- Closes the main opening of a small survey boat and must keep out spray and waves.
- Datum: X from the bow tips, Y from the centreline, Z from the top of the raised land round the opening.
- Opening: X 466 to 1082, 200 mm wide. A 10 mm wide sponge surrounds it; spacers hold the hatch's underside at Z 4.15.
- Threaded points in the land, M4: X 505, 688, 833, 871 and 1054 at Y ±116; X 450 at Y ±65; X 1099 at Y ±45.
- Edge rails: 267.2 mm apart inside, X 490 to 1189.
- A bar across the tail: two M4 at X 1205, Y ±65.
- Satellite receiver underneath: 54 mm across at X 927, top at Z 38. It needs a clear view of the sky through the hatch.
- Breather vent on the sloping aft deck: X 1184, top at Z −16, to be sheltered but not blocked.
- A hand leans on it with 100 N. Five a year.

The receiver stands 38 mm above the land, so a flat hatch cannot clear it. I form a dome 300 × 196 mm and 52 mm high over it, which also carries the hand. The dome sinks roughly 0.3 mm under it; the flat fore part would sink about 8 mm.

ASA passes radio signals and stands the sun. At five a year, one female tool and 4 mm sheet are cheap, and the wall comes out near 3.5 mm. An 8 mm blend at the dome's foot avoids a sharp corner where the load turns into the flat.

The hatch is 266 mm wide, 0.6 mm clear of each rail. Behind X 1104 it rolls down through 15° on a 200 mm radius, and so reaches over the vent with about 5 mm to spare. All the screws lie outside the sponge, so their 4.5 mm holes need no seals. Two shallow grooves cross the fore part.

The model, in CadQuery:

```python
"""Hatch. X and Y are the brief's; Z starts at the hull's flat bottoms, 146 mm below the top of the raised land."""

import math
import cadquery as cq

DEPTH = 134
WALL = 2.5
GLUE = 0.15
BLEND_R = 8
COAMING_Z = 146
SPACER_H = 4
HATCH_T = 3.5  # bears a hand on the dome
HATCH_X, HATCH_Y, HATCH_END_Y, HATCH_Z = (438, 1213), 133, 118, COAMING_Z + GLUE + SPACER_H + HATCH_T
TAIL_X, TAIL_R, TAIL_FALL = 1104, 200, 15  # the hatch rolls down over the aft deck
DOME_X, DOME_LENGTH, DOME_WIDTH, DOME_HEIGHT = 927, 300, 196, 52
SEAMS_X, SEAM_LENGTH, SEAM_W, SEAM_DEPTH = (595, 705), 190, 2, 0.6
RAIL_X = (490, 1189)
BARS_X = (450, 1205)
BAR_SCREWS_Y = (-65, 65)
RAIL_SCREWS_X, RAIL_SCREW_Y = [505 + k * 183 for k in range(4)], 116
GUIDE_X = 833
AFT_SCREWS_X, AFT_SCREWS_Y = 1099, (-45, 45)  # hold the hatch down behind the dome
CLEAR = {3: 3.4, 4: 4.5, 5: 5.5}
SIDES = (-1, 1)


def tan(degrees):
    return math.tan(math.radians(degrees))


def sin(degrees):
    return math.sin(math.radians(degrees))


def cos(degrees):
    return math.cos(math.radians(degrees))


def fall(run, radius, angle):
    """The drop of a level line that rolls down through an angle and goes on straight."""
    rolled = min(max(run, 0), radius * sin(angle))
    return radius - math.sqrt(radius**2 - rolled**2) + max(run - rolled, 0) * tan(angle)


def slope(line, x):
    return line(x + 0.5) - line(x - 0.5)


def sagitta_radius(chord, height):
    return (chord**2 / 4 + height**2) / (2 * height)


def hatch_z(x):
    return HATCH_Z - fall(x - TAIL_X, TAIL_R, TAIL_FALL)


def hatch_plan(height):
    """The hatch from above: parallel between the rails, drawn in at both ends."""
    half = [(HATCH_X[0], HATCH_END_Y), (RAIL_X[0], HATCH_Y), (RAIL_X[1] - 10, HATCH_Y), (HATCH_X[1], HATCH_END_Y + 3)]
    outline = [(x, -y) for x, y in half] + half[::-1]
    return cq.Workplane("XY").polyline(outline).close().extrude(height).edges("|Z").fillet(4)


def hatch_body(depth=0):
    """The solid under the hatch's top face, or a depth below it."""
    fore, aft, floor, top = HATCH_X[0] - 20, HATCH_X[1] + 20, 60 - depth, HATCH_Z - depth

    def on_roll(angle):
        return TAIL_X + (TAIL_R - depth) * sin(angle), HATCH_Z - TAIL_R + (TAIL_R - depth) * cos(angle)

    rolled = on_roll(TAIL_FALL)
    return (
        cq.Workplane("XZ")
        .moveTo(TAIL_X, top)
        .threePointArc(on_roll(TAIL_FALL / 2), rolled)
        .lineTo(aft, rolled[1] - (aft - rolled[0]) * tan(TAIL_FALL))
        .lineTo(aft, floor)
        .lineTo(fore, floor)
        .lineTo(fore, top)
        .close()
        .extrude(HATCH_Y + 20, both=True)
        .union(dome(depth))
        # the foot of the dome
        .edges(
            cq.selectors.BoxSelector(
                (DOME_X - DOME_LENGTH, -HATCH_Y, top - 1),
                (DOME_X + DOME_LENGTH, HATCH_Y, top + 1),
                boundingbox=True,
            )
        )
        .fillet(BLEND_R + depth)
    )


def dome(depth):
    """A cap turned about a fore-and-aft axis below the hatch: an arc in side view and in section."""
    along, across = sagitta_radius(DOME_LENGTH, DOME_HEIGHT), sagitta_radius(DOME_WIDTH, DOME_HEIGHT)
    half = math.sqrt((along - depth) ** 2 - (along - across + 10) ** 2)
    return (
        cq.Workplane("XY", origin=(0, 0, HATCH_Z + DOME_HEIGHT - across))
        .moveTo(DOME_X - half, -10)
        .threePointArc((DOME_X, depth - across), (DOME_X + half, -10))
        .lineTo(DOME_X + half, 0)
        .lineTo(DOME_X - half, 0)
        .close()
        .revolve(180, (0, 0, 0), (-1, 0, 0))
    )


def on_line(line, x):
    """The plane at a place on a fore-and-aft line, square to its z."""
    rise = slope(line, x)
    return cq.Plane(origin=(x, 0, line(x)), xDir=(1, 0, rise), normal=(-rise, 0, 1))


RAIL_SCREWS = [(x, side * RAIL_SCREW_Y) for side in SIDES for x in RAIL_SCREWS_X]
BAR_SCREWS, AFT_SCREWS = [(BARS_X[0], y) for y in BAR_SCREWS_Y], [(AFT_SCREWS_X, y) for y in AFT_SCREWS_Y]
GUIDES = [(GUIDE_X, side * RAIL_SCREW_Y) for side in SIDES]
HATCH_SCREWS = RAIL_SCREWS + BAR_SCREWS + AFT_SCREWS
RIM_HOLES = HATCH_SCREWS + GUIDES
TAIL_SCREWS = [(0, y) for y in BAR_SCREWS_Y]


def through_wall(plane, d, places):
    return cq.Workplane(plane).pushPoints(places).circle(d / 2).extrude(2 * WALL, both=True)


top_plane = cq.Plane(origin=(0, 0, HATCH_Z), xDir=(1, 0, 0), normal=(0, 0, 1))

# seams across the fore part
seams = (
    cq.Workplane(top_plane)
    .pushPoints([(x, 0) for x in SEAMS_X])
    .slot2D(SEAM_LENGTH + SEAM_W, SEAM_W, 90)
    .extrude(-SEAM_DEPTH)
)

hatch = (
    hatch_body()
    .cut(hatch_body(HATCH_T))
    .intersect(hatch_plan(2 * DEPTH))
    .cut(seams)
    .cut(through_wall(top_plane, CLEAR[4], RIM_HOLES))
    .cut(through_wall(on_line(hatch_z, BARS_X[1]), CLEAR[4], TAIL_SCREWS))
)

result = hatch
```
